The leads of a servo motor leave its housing through this base, which also carries the connector block and the motor's earth.
- Below: a bare flat seat, 43 mm square with 4 mm corners, milled 0.3 mm into the housing, with a 24 mm hole in its middle and four M4 threads on a 32 mm square. A 25 x 2 O-ring lies round the hole, in a recess 29.4 mm across and 1.55 mm deep.
- Three leads of 2.4 mm and two of 1.2 mm pass up through a rubber grommet.
- An earth lug needs an M4 screw of its own, reached from above.
- Above: the block has a 32 mm bore, 11.3 deep from its foot, to be sealed with a 1.5 mm O-ring. One M4 screw, from the rear, 5 mm above the block's foot, locks it.
- The connector's barrel passes 11.1 mm above the block's foot.
- Low resistance from lug to housing; IP65; 3,000 a year.

Everything but the foot's outline is round, so I saw 45 mm square bar of 6061-T6 and turn it on both sides. The outline is then milled, with 4 mm corners: sharp ones would stand on the rim of the housing's seat. Foot, top and collar stay bare for the earth; only the rim is painted.

The foot is 42 mm square and 6.5 mm thick. Below it a 23.9 mm pilot centres in the housing and backs the O-ring. Above it a 31.9 mm collar carries the block and has the second O-ring's groove near its top. The collar is 10.8 mm high, which just passes under the connector's barrel.

The bore is 13 mm, and its mouth below is widened so that the grommet covers the edge the leads bend over. That leaves 9.4 mm of collar wall, enough for the earth screw's thread, 10.5 mm from the axis.

The lock screw's hole lies below the O-ring, so it is blind and cannot let water in.

CAD program (CadQuery, mm):

```python
"""Power base, with z = 0 at the underside of its foot. The block's foot stands at z = 6.5, and the rear is toward -X."""

import math
import cadquery as cq

CLEARANCE_HOLE = {3: 3.4, 4: 4.5, 6: 6.6}
TAP_DRILL = {2.5: 2.05, 3: 2.5, 4: 3.3, 5: 4.2, 6: 5.0, 8: 6.8, 16: 14.5}
DRILL_POINT = 140
GLAND = {1.5: (1.15, 2.1), 2: (1.55, 2.7)}  # O-ring cord: depth and width of its groove, for 23 % squeeze and 75 % fill
SPIGOT_PLAY = 0.1
LEAD = 0.5  # lead-in chamfer
BLOCK_W = 42
BASE_T, BASE_CORNER, BASE_HOLES = 6.5, 4, 32
BASE_PILOT_D = 24
BASE_PILOT_L = 2.9
BASE_BORE = 13
BASE_COLLAR_D, BASE_COLLAR_L, LOCK_Z, EARTH_R = 32, 10.8, 5, 10.5  # the collar ends under the receptacle's barrel
EARTH_TAP = (4, 8.5, 10.5)
LOCK_TAP = (4, 6.3, 7.4)
BASE_MOUTH = 2


def round_piece(points):
    """Corners (radius, z) of a round piece, revolved about Z."""
    return cq.Workplane("XZ").polyline(points).close().revolve(360, (0, 0), (0, 1))


def gland(bore, z, cord):
    """The groove of an O-ring that seals in this bore, with its middle at z."""
    depth, width = GLAND[cord]
    a, b = bore / 2 - depth, (bore + 1) / 2
    z0, z1 = z - width / 2, z + width / 2
    return round_piece([(a, z0), (b, z0), (b, z1), (a, z1)])


def point_length(diameter):
    return diameter / 2 / math.tan(math.radians(DRILL_POINT / 2))


def tapped(thread, depth, drill_depth):
    """A blind tapped hole below z = 0, with the thread at its major diameter."""
    drill = TAP_DRILL[thread]
    return round_piece([(0, 0), (thread / 2, 0), (thread / 2, -depth), (drill / 2, -depth),
                        (drill / 2, -drill_depth), (0, -drill_depth - point_length(drill))])


BASE_TOP = BASE_T + BASE_COLLAR_L
BASE_COLLAR_R = (BASE_COLLAR_D - SPIGOT_PLAY) / 2
BASE_COLLAR = [(BASE_COLLAR_R - LEAD, BASE_TOP), (BASE_COLLAR_R, BASE_TOP - LEAD), (BASE_COLLAR_R, BASE_T)]
BASE_PILOT = [(BASE_PILOT_D / 2 - 0.05 - LEAD, -BASE_PILOT_L), (BASE_PILOT_D / 2 - 0.05, LEAD - BASE_PILOT_L), (BASE_PILOT_D / 2 - 0.05, 0)]
BASE_GLAND_Z = BASE_TOP - 2

foot = (
    cq.Workplane("XY")
    .rect(BLOCK_W, BLOCK_W)
    .extrude(BASE_T)
    .edges("|Z")
    .fillet(BASE_CORNER)
)
spigots = round_piece([(0, BASE_TOP), *BASE_COLLAR, *BASE_PILOT[::-1], (0, -BASE_PILOT_L)])
bore = round_piece([(0, -BASE_PILOT_L), (BASE_BORE / 2 + BASE_MOUTH, -BASE_PILOT_L), (BASE_BORE / 2, BASE_MOUTH - BASE_PILOT_L),
                    (BASE_BORE / 2, BASE_TOP - LEAD), (BASE_BORE / 2 + LEAD, BASE_TOP), (0, BASE_TOP)])
screw_holes = (
    cq.Workplane("XY")
    .rarray(BASE_HOLES, BASE_HOLES, 2, 2)
    .circle(CLEARANCE_HOLE[4] / 2)
    .extrude(BASE_T)
)
# lock screw, blind because it lies outside the O-ring
lock_hole = (
    tapped(*LOCK_TAP)
    .rotate((0, 0, 0), (0, 1, 0), -90)
    .translate((-BASE_COLLAR_D / 2, 0, BASE_T + LOCK_Z))
)
earth_hole = tapped(*EARTH_TAP).translate((0, EARTH_R, BASE_TOP))  # earth screw

result = (
    foot.union(spigots)
    .cut(gland(BASE_COLLAR_D, BASE_GLAND_Z, 1.5))
    .cut(bore)
    .cut(screw_holes)
    .cut(lock_hole)
    .cut(earth_hole)
)
```
